Design the pull-out pivot pin of a two-position garage press tool. It passes through two lugs and a 21 mm wide lever between them; the lugs' outer faces are 40 mm apart and their inner faces 21.4 mm. All the holes are 11 mm, and the lugs' have 0.5 mm chamfers at 45 degrees. The lever pulls on it with 48.5 kN, shared by the lugs.

With the load off, a mechanic in oily gloves pulls it out and pushes it into another pair of holes. A 4 mm steel ball, pressed out by a coil spring of 3.8 mm diameter and 5.8 mm fitted length, must catch just behind the far lug, 0.7 mm proud, and must never fall out of the pin. We build 4,000 tools a year, with one pin in each.

Shear is the smaller load: 48,500 N over two sections of a 10.85 mm shank is 262 MPa. Spread evenly, the pressure would bend the pin at nearly 2,000 MPa. It gathers at the mouths of the bores, which lowers that, but by how much is to be tested. The shank is plain and bears right across both lugs and the lever. Its 0.15 mm of play lets it slide by hand and saves grinding. Bending and wear are hardest on the skin, so the steel is 16MnCr5, case-hardened, with the tip kept soft.

The shank is 45 mm long, so 5 mm stands out of the far lug. There a blind cross hole, 4.1 mm wide and 8.6 mm deep, takes the spring and ball. Its centre is 41 mm from the head, 1 mm past the lug's face, so the ball sits at the hole's chamfer, which pushes it in when the pin is pulled. The soft rim is staked over the ball to keep it in.

The head is 19 mm across and 12 mm long, with a diamond knurl for oily gloves. A 1 mm lead-in helps the tip find the next hole. The pin is turned from bar and blackened.

CAD program (FreeCAD, mm):

```python
"""Pivot pin."""

import math

import FreeCAD as App
import Part
from FreeCAD import Vector

hole_d = 11
fork_w = 40
head_d, head_len, head_chamfer = 19, 12, 0.8
knurl_teeth, knurl_rows, knurl_step, knurl_w, knurl_depth = 42, 7, 1.3, 1.1, 0.3  # diamond knurl, DIN 82 RGV 1.2
pin_d, pin_len, pin_lead, head_fillet = hole_d - 0.15, 45, 1, 0.6  # a plain shank, which bears across lugs and lever
ball_d, ball_proud, ball_z = 4, 0.7, fork_w + 1
pocket_d, pocket_depth, stake_d, stake_depth = 4.1, 8.6, 5, 0.45
ball_x = pin_d / 2 + ball_proud - ball_d / 2
pocket_x = pin_d / 2 - pocket_depth

head_r, pin_r = head_d / 2, pin_d / 2
outline = Part.makePolygon([
    Vector(pin_r, 0, head_fillet),
    Vector(pin_r, 0, pin_len - pin_lead),
    Vector(pin_r - pin_lead, 0, pin_len),
    Vector(0, 0, pin_len),
    Vector(0, 0, -head_len),
    Vector(head_r - head_chamfer, 0, -head_len),
    Vector(head_r, 0, head_chamfer - head_len),
    Vector(head_r, 0, -head_chamfer),
    Vector(head_r - head_chamfer, 0, 0),
    Vector(pin_r + head_fillet, 0, 0),
])
arc_mid = head_fillet * (1 - math.sqrt(0.5))
fillet = Part.Arc(
    Vector(pin_r + head_fillet, 0, 0),
    Vector(pin_r + arc_mid, 0, arc_mid),
    Vector(pin_r, 0, head_fillet),
).toShape()
pin = Part.Face(Part.Wire([outline, fillet])).revolve(Vector(0, 0, 0), Vector(0, 0, 1), 360)

# one diamond of the knurl, its sides drawn out a little past the head
knurl_over = 1.1
tip = Vector(head_r - knurl_depth, 0, 0)
rim = [
    tip + Vector(knurl_depth, y, z) * knurl_over
    for y, z in [(knurl_w / 2, 0), (0, knurl_w), (-knurl_w / 2, 0), (0, -knurl_w)]
]
sides = [[rim[i], rim[i - 1], tip] for i in range(4)]
dent = Part.Solid(
    Part.Shell([Part.Face(Part.makePolygon(points + points[:1])) for points in [rim, *sides]])
)

dents = []
for row in range(knurl_rows):
    row_dent = dent.translated(Vector(0, 0, (row - (knurl_rows - 1) / 2) * knurl_step - head_len / 2))
    for tooth in range(knurl_teeth):
        angle = (180 * row + 360 * tooth) / knurl_teeth
        dents.append(row_dent.rotated(Vector(0, 0, 0), Vector(0, 0, 1), angle))
pin = pin.cut(dents)

# pocket for spring and ball
x_axis = Vector(1, 0, 0)
pocket = Part.makeCylinder(pocket_d / 2, ball_x - pocket_x, Vector(pocket_x, 0, ball_z), x_axis).fuse(
    Part.makeSphere(pocket_d / 2, Vector(ball_x, 0, ball_z), x_axis, 0, 90, 360)
)
# the rim is closed over the ball, and the punch leaves a ring
punch = Part.Circle(Vector(pin_r, stake_d / 2, ball_z), Vector(0, 0, 1), stake_depth).toShape()
stake = Part.Face(Part.Wire([punch])).revolve(Vector(0, 0, ball_z), x_axis, 360)

result = pin.cut(pocket).cut(stake)
Part.show(result)
```
